We need the piece that fixes the front of a blimp's fin to its soft hull. Three fins a ship make 36 a year.

The fin's root is a 12 mm aluminium tube that runs parallel to the hull, with its axis 14 mm above a welded fabric patch. The patch is 130 mm across. Its surface is curved at a radius of 821 mm across the ship, and straight along it. The tube has a 3.4 mm hole, square to the fin's plane, 10 mm aft of the patch's middle.

Lines brace the fin, so this fixing sees no more than 20 N, in any direction. The fin must come off for transport while the fixing stays on the hull. The fin's cloth leaves 46 mm of tube free here. Nothing sharp may touch the skin, which is under gas pressure and moves a little in flight.

The piece has to turn a curved, soft surface into a firm seat for a tube. I sinter it in PA12: the foot can then follow the 821 mm radius exactly, and 36 a year do not pay for a mould.

The foot is a disc 64 mm across and 3 mm thick, bonded to the patch. Its rounded lower edge leaves a face 62 mm across for the glue. Over these 3,000 mm² the 20 N are 0.007 MPa on average. They act 14 mm above the patch and 10 mm aft of the foot's middle, so the worst direction also tips the foot and brings its rim to just under 0.02 MPa. That is still little for a glued joint, and the round edge has no corner where peeling could start.

A fork 40 mm long and 20 mm wide stands on the foot. Its groove is 12.2 mm wide and opens away from the hull, so the fin drops in and lifts out while the foot stays bonded. The walls are 3.9 mm thick and rise 8 mm above the tube's axis, enough to surround the hole. One M3 bolt through walls and tube holds the fin. The fork leaves 3 mm to the cloth at each end.

Square edges on the foot's rim and the fork could chafe the skin in flight and when the hull is folded round the piece for transport. So the foot's lower edge, the fork's outer edges and the edges of its groove, which lies open when the fin is off, have a radius of 1 mm. The foot's upper edge has 0.5 mm, because the fork's rounded aft corners stand only 0.6 mm inside the rim.

CAD program (CadQuery, mm):

```python
"""Front shoe, drawn in its place on top of the hull: x runs aft from the nose, and z up from the hull's axis.

The middle of the patch lies at x = 8620, z = 778, where the hull slopes down aft at 18 degrees.
"""

import math
import cadquery as cq

HULL_ARCS = [(390, 54), (1090, 34), (3700, 18), (8900, 0), (18700, -12), (6500, -24), (1350, -49)]  # radius, slope at its end
CHORD_SAG = 0.15  # the arcs of the meridian are laid out in chords that stay this near them
FILM = 0.35
PATCH_T = 1
PATCH_TOP = FILM + PATCH_T  # a patch that crosses a seam steps over its tape, and is drawn without that step
TAIL_PATCH_X = 8620
FIN_ORIGIN, FIN_RAKE = (9336, 500), 32
TUBE_D = 12
TUBE_SEAT = TUBE_D + 0.2
ROOT_KINK, ROOT_FRONT = -230, (-850, -152)
SHOE_L = 40
SHOE_W = 20
SHOE_FOOT = 64
SHOE_FOOT_T = 3
EDGE_R, FOOT_TOP_R = 1, 0.5  # no square edge may touch the skin; the fork's aft corners leave no room for more on top of the foot
FRONT_SHOE_AT = 105
M3_CLEAR = 3.4
HEAD_PATCH_D = 290


def polar(r, degrees):
    return cq.Vector(r * math.cos(math.radians(degrees)), r * math.sin(math.radians(degrees)))


def meridian():
    """Points of the gas face from nose to tail, each with its outward normal."""
    nodes, slope = [(cq.Vector(0, 0), cq.Vector(-1, 0))], 90
    for radius, end in HULL_ARCS:
        centre = nodes[-1][0] - nodes[-1][1] * radius
        count = math.ceil(math.radians(slope - end) / math.sqrt(8 * CHORD_SAG / radius))
        normals = [polar(1, 90 + slope + (end - slope) * (k + 1) / count) for k in range(count)]
        nodes, slope = nodes + [(centre + n * radius, n) for n in normals], end
    return nodes


def section(x, lift=0):
    """The point (x, radius) that lies lift outside the gas face at station x."""
    nodes = meridian()
    k = next(i for i, (p, _) in enumerate(nodes) if p.x > x)
    (a, m), (b, n) = nodes[k - 1], nodes[k]
    t = (x - a.x) / (b.x - a.x)
    return (a + m * lift) * (1 - t) + (b + n * lift) * t


def on_hull(x, lift):
    """The tangent plane on top of the hull at station x."""
    at, aft = section(x, lift), section(x + 0.01, lift) - section(x, lift)
    return cq.Plane((at.x, 0, at.y), (aft.x, 0, aft.y), (-aft.y, 0, aft.x))


def girth_radius(x):
    """The radius that a flat patch takes when it is laid round the hull at station x."""
    return section(x).y / on_hull(x, 0).zDir.z


def drum(x, lift):
    """All that lies under such a patch, in the axes of the tangent plane."""
    radius = girth_radius(x)
    return cq.Workplane("YZ", origin=(0, 0, -radius)).cylinder(2 * HEAD_PATCH_D, radius + lift)


def flat_patch(x, d, low, high):
    """A disc that is cut flat; it is drawn curved round the hull only, and not along it"""
    return (
        cq.Workplane("XY")
        .ellipse(d / 2, girth_radius(x) * math.sin(d / 2 / girth_radius(x)))
        .extrude(40)
        .intersect(drum(x, high))
        .cut(drum(x, low))
    )


FIN = cq.Plane(
    (FIN_ORIGIN[0], 0, FIN_ORIGIN[1]),
    (math.cos(math.radians(FIN_RAKE)), 0, -math.sin(math.radians(FIN_RAKE))),
    (0, -1, 0),
)

root_kink, root_front = cq.Vector(ROOT_KINK, 0, 0), cq.Vector(*ROOT_FRONT, 0)
ROOT_WAY = (root_kink - root_front).normalized()
seat = FIN.toWorldCoords(root_front + ROOT_WAY * FRONT_SHOE_AT)
at = cq.Plane(seat, FIN.toWorldCoords(root_kink) - seat, FIN.zDir)
x = TAIL_PATCH_X
hull = cq.Location(on_hull(x, 0))

foot = (
    flat_patch(x, SHOE_FOOT, PATCH_TOP, PATCH_TOP + SHOE_FOOT_T)
    .faces("<Z").edges().fillet(EDGE_R)
    .faces(">Z").edges().fillet(FOOT_TOP_R)
)

groove = (
    cq.Workplane(cq.Plane(at.origin, at.yDir, at.xDir))
    .workplane(offset=-SHOE_L / 2)
    .center(TUBE_D, 0)
    .slot2D(2 * TUBE_D + TUBE_SEAT, TUBE_SEAT)
    .extrude(SHOE_L)
)

fork = (
    cq.Workplane(at)
    .center(0, -10)
    .box(SHOE_L, 36, SHOE_W)
    .edges("|Y").fillet(4)
    .faces("<Y or >Y").edges().fillet(EDGE_R)
    .cut(groove)
    .edges(cq.selectors.RadiusNthSelector(-1)).fillet(EDGE_R)  # from the groove's ends it runs on along the walls
    .cut(drum(x, PATCH_TOP + SHOE_FOOT_T / 2).val().moved(hull))  # the fork ends inside the foot
    .union(foot.val().moved(hull))
    .cut(cq.Workplane(at).cylinder(2 * SHOE_W, M3_CLEAR / 2))
)

result = fork
```
